Between a robot's fixed column and the link that turns on it there is a 1 mm gap, to be closed against splashes and dust. Taking the column's end face as z = 0, the link has a land of 134 mm diameter from z = 1 to z = 27 mm, then a shoulder of 138 mm. Seventeen countersunk screws lie just under that land's surface at z = 6.5 mm, and service staff must get at them. The column's face is free between 132.4 and 135.6 mm diameter. The joint turns ±170° at 90°/s, with oil and grease about. Need: 400 a year.

A stretched rubber ring seals the gap, hides the screws and rolls back for service without tools. NBR stands up to the oil and grease.

Only the 10 mm next to the shoulder grips. That part is moulded with a 132.4 mm bore, 1.2% under the land's 134 mm. The rest has a bore of 134.1 mm and lies loosely over the screws.

At the gap the section tapers to a lip between 133 and 135.4 mm diameter, inside the free strip of the column's face. It is moulded 0.4 mm too long, so it presses lightly on the face and runs there in grease. Such a lip, in one piece with the grip, needs a mould; a strip cut from sheet would have a joint.

The outside is 137.4 mm as moulded. Stretching swells the grip to about 139 mm, so it stands some 0.5 mm proud of the shoulder, which I accept.

The model, in CadQuery:

```python
"""Base band."""

import cadquery as cq

LIP_START = 1
BAND_THICK = 2
BAND_GRIP, BAND_STRETCH = 10, 0.012  # the land of a band's bore that grips, and by what share it is under size
BAND_SUNK, BAND_LIP, BAND_PRESS = 0.3, 1.4, 0.4  # a band's face under the skin; its lip's length as fitted, and how much longer it is moulded


def band_corners(skin, width):
    """(radius, z) along the band's half section."""
    lip = skin - 2 * BAND_THICK
    face, bore, land = skin - 2 * BAND_SUNK, round(lip * (1 - BAND_STRETCH), 1), width - BAND_GRIP
    sleeve = [(lip + 0.1, land - 1.5), (lip + 0.1, BAND_THICK)] if land > BAND_THICK else []
    corners = [
        (lip - 1, -BAND_PRESS), (lip + 1.4, -BAND_PRESS), (face, LIP_START),
        (face, width - 0.4), (face - 2 * 0.4, width),
        (bore, width), (bore, land), *sleeve, (face - 1.9, BAND_LIP),
    ]
    return [(d / 2, z) for d, z in corners]


def make_band(skin, width):
    """Rubber ring that is stretched over a joint's screws; its greased lip runs on the other link's end face. Bore and lip are drawn as moulded."""
    return (
        cq.Workplane("XZ")
        .polyline(band_corners(skin, width))
        .close()
        .revolve(360, (0, 0, 0), (0, 1, 0))
    )


result = make_band(skin=138, width=27)
```
